Each of a gripper's two fingers is pulled shut by one short link, so 80 are needed a year. At one end the link swings a few degrees on a 4 mm pin fixed in a nut, inside a slot 8.2 mm wide. At the other, 20 mm away, a second 4 mm pin joins it to a pair of crank plates, 5 mm thick, whose inner faces are 18.6 mm apart. The pull is 1.4 kN; the drive screw leaves 6.5 mm on the inner side of the pins' line and the gripper's body 4.5 mm on the outer, and rain and grit get in.

With so little room beside the pins, I keep the eyes to 7.6 mm across, which leaves 0.7 mm to the gripper's body. The body is 7.8 mm thick to fit the slot, and the smallest section beside the swinging pin is 3.55 × 7.8 = 27.7 mm². At 1.4 kN that is 51 MPa, easy even for soft 420 stainless, but that resists rust well only once hardened, and would rust here in the rain. So the link must be of 17-4PH stainless, bought ready aged to condition H1150: it is stronger, can be milled as it comes and stands the rain.

The crank end needs more thought, because the cranks lie well outside the slot's width. If the link stayed 7.8 mm thick there, each half of the pin would reach 7.9 mm to the crank's middle and see about 880 MPa in bending. So that eye grows into a boss 18 mm long, ending 0.3 mm short of each crank. The free reach falls to 2.8 mm and the stress to about 310 MPa.

The pin is pressed into the boss at 3.98 mm; the other eye is reamed to 4.05 mm so that it can swing. The link is milled, then passivated.

The part in CadQuery (millimetres):

```python
"""Drag link."""

import cadquery as cq

DOWEL_PRESS = 3.98

DRAG_LINK = 20
DRAG_PIN_D = 4
CORE_HALF = 9

link = (
    cq.Workplane("XY", origin=(0, 0, -3.9))
    .center(DRAG_LINK / 2, 0)
    .slot2D(DRAG_LINK + 7.6, 7.6)
    .extrude(7.8)
)

# carries its pin right up to the cranks
boss = (
    cq.Workplane("XY", origin=(DRAG_LINK, 0, -CORE_HALF))
    .circle(7.6 / 2)
    .extrude(2 * CORE_HALF)
)

link = (
    link.union(boss, clean=False)
    .faces(">Z")
    .workplane(origin=(0, 0, 0))
    .pushPoints([(0, 0)])
    .hole(DRAG_PIN_D + 0.05, clean=False)
    .pushPoints([(DRAG_LINK, 0)])
    .hole(DOWEL_PRESS, clean=False)
)

result = link
```
